This rib sits in a drone's outer wing and carries the servo that moves the aileron. 24 a year, the same for both wings.

Work from the leading edge, y aft and z up. The servo's output axis is at (590, -16). Its flange lies on one face of the rib, 84 x 33 mm, with M4 threads 53 mm ahead of and 21 mm behind the axis, 10 mm above and below it. A 22 mm hub stands 11 mm out of the flange and must reach an arm on the rib's other side. The arm is 55 mm long and pulls fore and aft with up to 364 N.

The spar's web is at y = 322, with caps back to 342 and a slot 6.2 x 54 mm about z = 28, lower half free. A hinge plate, 40 mm high about z = 15, is glued to the servo's side of the rib from y = 640 to the rear spar at 705. Outer skin lines: z = 114 above and -59 below at y = 349, 72 and -30 at y = 695. The upper skin is 2.6 mm thick with its lining, the lower 0.3 mm.

The hub limits the thickness: of its 11 mm, a 6 mm rib leaves 5 mm between wood and arm. The same 6 mm fills the web's slot and gives the servo's four screws a firm seat, where 364 N pulls beside the rib's plane. Birch plywood, laser-cut, holds the hole pattern without a jig.

The hub passes a 24 mm hole, and the screws have 4.5 mm clearance holes. I leave the wood whole under the servo's flange, so that its load spreads before it meets an opening.

The rest is lightened by four holes of 125, 64, 44 and 52 mm, ahead of, above and behind the servo. At least 13 mm stays between neighbours. The rearmost hole takes about half of the hinge's glue area; the other 1,250 mm² sees well under 1 MPa. The outline steps in under the lined upper skin, follows the lower one, and ends against the rear spar. A tab with a tongue ties it to the main spar.

The model, in CadQuery:

```python
"""Servo rib, drawn flat from the leading edge: x runs aft and y up, which are the brief's y and z."""

import math
import cadquery as cq

FILM = 0.1  # adhesive between flat faces
PLY = 6
CLEAR = {3: 3.4, 4: 4.5, 6: 6.6, 8: 9, 12: 13}  # clearance holes, by thread
SKIN = 0.3
CROWN = 54  # flat over and under the spar
WING_NOSE = [(780, 8), 1, (430, 14), 1, (200, 20), 1, (85, 22), 1, (32, 26), 1, (22, 44), 1, (55, 24), 1, (230, 12), 1, (850, 6), 1, (1940, 4)]
WING_BACK, WING_BELLY = (1435, 14), (1400, 6)
CORES = {"Nose": 3, "Inner back": 3, "Outer back": 2}  # foam and foil make a sandwich of the skins: at 4 g, 96 MPa at the root and 45 at the joint; they buckle at 105 and 70
FOIL = 0.1
LINER_ENDS = (820, 700)
WEB = 1
SPAR_PLAY = 0.25
SPAR_RECESS, RIB_TONGUE, RIB_TAB = 27, 54, 27
REAR_SPAR_Y = 705
AILERON_SERVO = (590, -16)
SERVO_HOLES = [(x, y) for x in (-53, 21) for y in (-10, 10)]
HUB_D = 22


def sin(a):
    return math.sin(math.radians(a))


def cos(a):
    return math.cos(math.radians(a))


def tan(a):
    return math.tan(math.radians(a))


def walk(start, heading, steps, inset=0.0):
    """The points of each flat (start, end) and each left-hand arc (start, middle, end) of a profile, inset toward the arcs' centres."""
    (u, v), out = start, []
    for step in steps:
        if isinstance(step, tuple):
            radius, angle = step
            centre = u - radius * sin(heading), v + radius * cos(heading)
            out.append([(centre[0] + (radius - inset) * sin(heading + a), centre[1] - (radius - inset) * cos(heading + a)) for a in (0, angle / 2, angle)])
            heading += angle
            u, v = centre[0] + radius * sin(heading), centre[1] - radius * cos(heading)
        else:
            out.append([(u + run * cos(heading) - inset * sin(heading), v + run * sin(heading) + inset * cos(heading)) for run in (0, step)])
            u, v = u + step * cos(heading), v + step * sin(heading)
    return out


def between(u0, u1, v0, v1):
    """A rectangular plate by its edges."""
    return cq.Workplane("XY").moveTo((u0 + u1) / 2, (v0 + v1) / 2).rect(u1 - u0, v1 - v0).extrude(PLY)


def holes(places, d):
    """Cutters for round holes."""
    return cq.Workplane("XY").pushPoints(places).circle(d / 2).extrude(PLY)


NOSE_WALK = walk((0, 0), 180, WING_NOSE)
SPAR_Y = CROWN / 2 - NOSE_WALK[8][-1][0]
WING_TOP = 0.5 - NOSE_WALK[8][-1][1]
WRAP_BOTTOM = WING_TOP + NOSE_WALK[-1][-1][1]
WING_BOTTOM = WRAP_BOTTOM - SKIN - FILM  # the belly skin laps over the wrap
CROWN_END = SPAR_Y + CROWN / 2
SPAR_Z = (WING_TOP + WRAP_BOTTOM) / 2


def back_z(y):
    """Height of the upper skin on its rear flat."""
    radius, angle = WING_BACK
    return WING_TOP - radius * (1 - cos(angle)) - (y - CROWN_END - radius * sin(angle)) * tan(angle)


def back_profile(end):
    """The upper skin from y = end to the crown."""
    radius, angle = WING_BACK
    return (end, back_z(end)), 180 - angle, [(end - CROWN_END - radius * sin(angle)) / cos(angle), WING_BACK]


def belly_profile(end):
    """The lower skin from the crown to y = end."""
    radius, angle = WING_BELLY
    return (CROWN_END, WING_BOTTOM), 0, [WING_BELLY, (end - CROWN_END - radius * sin(angle)) / cos(angle)]


def wing_room(end, inset=SKIN + FILM):
    """The room between the skins, behind the crown."""
    back_flat, back_arc = walk(*back_profile(end), inset)
    belly_arc, belly_flat = walk(*belly_profile(end), inset)
    return (
        cq.Workplane("XY")
        .moveTo(*back_flat[0])
        .lineTo(*back_flat[1])
        .threePointArc(*back_arc[1:])
        .lineTo(*belly_arc[0])
        .threePointArc(*belly_arc[1:])
        .lineTo(*belly_flat[1])
        .close()
        .extrude(PLY)
    )


FOIL_DEPTH = {name: SKIN + core + 2 * FILM for name, core in CORES.items()}


def back_liner(end, thickness, more=1):
    """The stretch of the upper skin that is lined, and more at both of its ends."""
    start, heading, steps = back_profile(end + more)
    steps = [*steps, more]
    flat, arc, crown = walk(start, heading, steps)
    inner_flat, inner_arc, inner_crown = walk(start, heading, steps, thickness)
    return (
        cq.Workplane("XY")
        .moveTo(*flat[0])
        .lineTo(*flat[1])
        .threePointArc(*arc[1:])
        .lineTo(*crown[1])
        .lineTo(*inner_crown[1])
        .lineTo(*inner_crown[0])
        .threePointArc(inner_arc[1], inner_arc[0])
        .lineTo(*inner_flat[0])
        .close()
        .extrude(PLY)
    )


SERVO_RIB_HOLES = [(425, 26, 125), (535, 52, 64), (602, 48, 44), (665, 30, 52)]


def make_servo_rib():
    web = SPAR_PLAY + WEB + FILM
    rib = (
        wing_room(REAR_SPAR_Y - FILM)
        .cut(back_liner(LINER_ENDS[1], FOIL_DEPTH["Outer back"] + FOIL + FILM))
        .union(between(SPAR_Y + web, SPAR_Y + SPAR_RECESS, SPAR_Z - RIB_TONGUE, SPAR_Z + RIB_TONGUE))
        .union(between(SPAR_Y - web, SPAR_Y + web, SPAR_Z - RIB_TAB, SPAR_Z - 2))
    )
    for y, z, d in SERVO_RIB_HOLES:
        rib = rib.cut(holes([(y, z)], d))

    # The hole for the servo's hub and its four screws
    y, z = AILERON_SERVO
    rib = rib.cut(holes([AILERON_SERVO], HUB_D + 2))
    return rib.cut(holes([(y + dy, z + dz) for dy, dz in SERVO_HOLES], CLEAR[4]))


result = make_servo_rib()
```
